Two uprights, one at each side of a bench powder feeder, carry its hopper on height slides. This is one upright.
- Datum: the deck's top, and the upright's outer face; x is measured from its middle.
- A slide 112 wide runs up and down against its inner side. It is clamped at x = ±30, 326 up, and at x = 0, 262 up, by M6 studs that are welded to the upright's inner face after folding.
- The hopper's arm, 120 wide, must land on the upright's top at the lowest setting, 355 up.
- It stands on the deck, and is welded to a foot plate 9.5 thick that lies on the deck between its flanges and reaches 56 inward.
- A 50 mm star knob of the tray has its axis at x = 16, 175 up, and its end 97 inward. It is turned by hand every day.
- Load: 340 N down, and 150 N sideways, inward or outward, 397 up, when someone leans on the hopper.
- Wiped down wet, 10 to 40 °C.
- 120 a year.

A channel that opens inward is both post and guide. Folded from 3.04 sheet of 304, it is 120 wide outside and 113.9 inside, so the slide has 1 of play at each side and can hardly twist.

Its height of 355 makes the top edge the hopper's lower stop, with no extra part.

The flanges change depth. At the foot they are 57 deep, so the foot plate can be welded along its whole side. From 12 up they taper, and above 85 they are 24 deep. Beside the star knob this leaves about 70 for the hand; at full depth it would be 40.

The shallow section still carries the lean. Just above the taper, the sideways push gives 150 × (397 − 85) / 957 mm³ = 49 MPa. Below it the flanges deepen as the moment grows.

The channel has no holes, so its outer face wipes clean. Laser cutting and two folds need no special tools for 120 a year.

The model, in build123d:

```python
"""Column."""

from build123d import *

THICK = 3.04
COLUMN_W, COLUMN_H, COLUMN_D, COLUMN_FOOT_D, FLARE_Z0, FLARE_Z1 = 120, 355, 24, 57, 12, 85
ON = (Align.CENTER, Align.CENTER, Align.MIN)
CUT = Mode.SUBTRACT


def channel(width, depth, t):
    """Section of a folded channel: its back on y = 0, open toward +y."""
    with BuildSketch() as section:
        RectangleRounded(width, 2 * depth, 2 * t, align=ON[1:])
        with Locations((0, t)):
            RectangleRounded(width - 2 * t, 2 * depth, t, align=ON[1:], mode=CUT)
        Rectangle(width, depth, align=ON[1:], mode=Mode.INTERSECT)
    return section.sketch


def outline(*points):
    """A polygon; a third number rounds that corner."""
    flat = [p[:2] for p in points]
    if sum(a[0] * b[1] - b[0] * a[1] for a, b in zip(flat, flat[1:] + flat[:1])) < 0:
        flat.reverse()
    with BuildSketch() as section:
        Polygon(*flat, align=None)
        for x, y, radius in (p for p in points if len(p) == 3):
            fillet(section.vertices().sort_by_distance((x, y, 0))[0], radius)
    return section.sketch


with BuildPart() as part:
    extrude(channel(COLUMN_W, COLUMN_FOOT_D, THICK), COLUMN_H)
    with BuildSketch(Plane.YZ):
        add(outline((COLUMN_D, COLUMN_H), (COLUMN_D, FLARE_Z1), (COLUMN_FOOT_D, FLARE_Z0), (COLUMN_FOOT_D, COLUMN_H)))
    extrude(amount=COLUMN_W, both=True, mode=CUT)

result = part.part
```
